A six-axis arm stands at the rear of a robot's turret. This part ties the arm's foot to the two rear posts. Datum: the arm's axis, y to the rear.

- Six M6 threads in the posts, at (±80, −45), (±80, −5) and (±120, −45).
- A 6 mm cover sheet lies flat on the part, and on it the foot: 204 mm across, 10 mm thick, with four M8 × 25 screws on a 182 mm circle at 75°, 165°, 255° and 345°, and a 6 mm dowel on that circle at 120°.
- The turret's lid meets the part with two M5 screws at (±120, −95).
- The turret's sides are at x = ±140 and its rear face at y = 15, with corners of 56 mm radius. The part should follow this outline, but support the whole foot.
- The arm can put 180 N m on it in any horizontal direction.
- Five a year.

The foot overhangs the posts, so this is a plate in bending. It is cut from 12 mm 6061 by laser, drilled in a jig and counterbored on the mill.

The outline is the turret's, joined to a disc of 104 mm radius under the foot. The rearmost M8 screw stands 73 mm behind the turret. Even if all 180 N m bent the 206 mm wide root there, it would see only 180,000 / (206 × 12² / 6) = 36 MPa.

Threads and screw heads also need the 12 mm. The M8 screws have 25 − 10 − 6 = 9 mm of thread in it. The M6 heads sink into counterbores 11 mm wide and 6.5 mm deep, so the cover sheet lies flat, and 5.5 mm remains under them.

The dowel's hole is reamed and sets the arm's direction. The front edge is straight at y = −104, with the lid's two M5 threads close behind it.

The part in FreeCAD (millimetres):

```python
"""Arm plate. The origin lies on its underside, 205 mm ahead of the arm's axis: the brief's y is this y less 205."""

import math
import FreeCAD as App
import Part
from FreeCAD import Vector

CLEAR = {2.5: 2.9, 3: 3.4, 4: 4.5, 5: 5.5, 6: 6.6, 8: 9}  # ISO 273 clearance holes
TURRET_W = 280
TURRET_FRONT = -175
TURRET_POST = 80
TURRET_POST_R = 56
TURRET_SLOT = 20
TURRET_REAR = 220
ARM_PLATE_T = 12
LID_SCREWS = (120, 110)
ARM_Y = 205
FOOT_TURN = 30  # degrees by which the foot's screws and dowel are turned about the arm's axis
FOOT_FLANGE_D = 204
FOOT_PCD = 182  # four M8
Z = Vector(0, 0, 1)
SIDES = (-1, 1)
sin = lambda a: math.sin(math.radians(a))
cos = lambda a: math.cos(math.radians(a))


def circle_of(pcd, count, z, start=0):
    """Points evenly spaced on a bolt circle."""
    return [Vector(pcd / 2 * cos(start + 360 * k / count), pcd / 2 * sin(start + 360 * k / count), z) for k in range(count)]


def drill(part, patterns):
    """Sinks the hole patterns into the part, from its top down."""
    for spots, d, depth in patterns:
        part = part.cut([Part.makeCylinder(d / 2, depth, Vector(p.x, p.y, ARM_PLATE_T), -Z) for p in spots])
    return part


def spun(point, angle):
    return point[0] * cos(angle) - point[1] * sin(angle), point[0] * sin(angle) + point[1] * cos(angle)


TURRET_CORES = [(TURRET_SLOT, TURRET_SLOT), (TURRET_SLOT, TURRET_POST - TURRET_SLOT), (TURRET_POST - TURRET_SLOT, TURRET_SLOT)]
END_SILL_L, SIDE_SILL_L = TURRET_W - 2 * TURRET_POST, TURRET_REAR - TURRET_FRONT - 2 * TURRET_POST
TURRET_Y = (TURRET_FRONT + TURRET_REAR) / 2
TURRET_SCREWS = [Vector(side * (END_SILL_L / 2 + x), TURRET_Y + SIDE_SILL_L / 2 + y, 0) for side in SIDES for x, y in TURRET_CORES]

FOOT_SPOTS = [Vector(0, ARM_Y, 0) + p for p in circle_of(FOOT_PCD, 4, 0, 45 + FOOT_TURN)]
FOOT_DOWEL = Vector(0, ARM_Y, 0) + Vector(*spun((0, FOOT_PCD / 2), FOOT_TURN), 0)
LID_SPOTS = [Vector(side * LID_SCREWS[0], LID_SCREWS[1], 0) for side in SIDES]
ARM_PLATE_CUT = [  # spots, diameter, depth
    (TURRET_SCREWS, CLEAR[6], ARM_PLATE_T),
    (TURRET_SCREWS, 11, 6.5),
    (FOOT_SPOTS, 8, ARM_PLATE_T),
    ([FOOT_DOWEL], 6, ARM_PLATE_T),
    (LID_SPOTS, 5, ARM_PLATE_T),
]
FOOT_SEAT_R = FOOT_FLANGE_D / 2 + 2
ARM_PLATE_FRONT = ARM_Y - FOOT_SEAT_R


def make_arm_plate():
    plate = Part.makeBox(TURRET_W, TURRET_REAR - ARM_PLATE_FRONT, ARM_PLATE_T, Vector(-TURRET_W / 2, ARM_PLATE_FRONT, 0))
    rear_corners = [e for e in plate.Edges if e.BoundBox.ZLength > ARM_PLATE_T / 2 and abs(e.CenterOfMass.y - TURRET_REAR) < 0.01]
    plate = plate.makeFillet(TURRET_POST_R, rear_corners)
    # the rear half of the foot's seat; its front half lies within the plate
    seat = Part.makeCylinder(FOOT_SEAT_R, ARM_PLATE_T, Vector(0, ARM_Y, 0), Z, 180)
    plate = plate.fuse(seat).removeSplitter()
    return drill(plate, ARM_PLATE_CUT)


result = make_arm_plate()
Part.show(result)
```
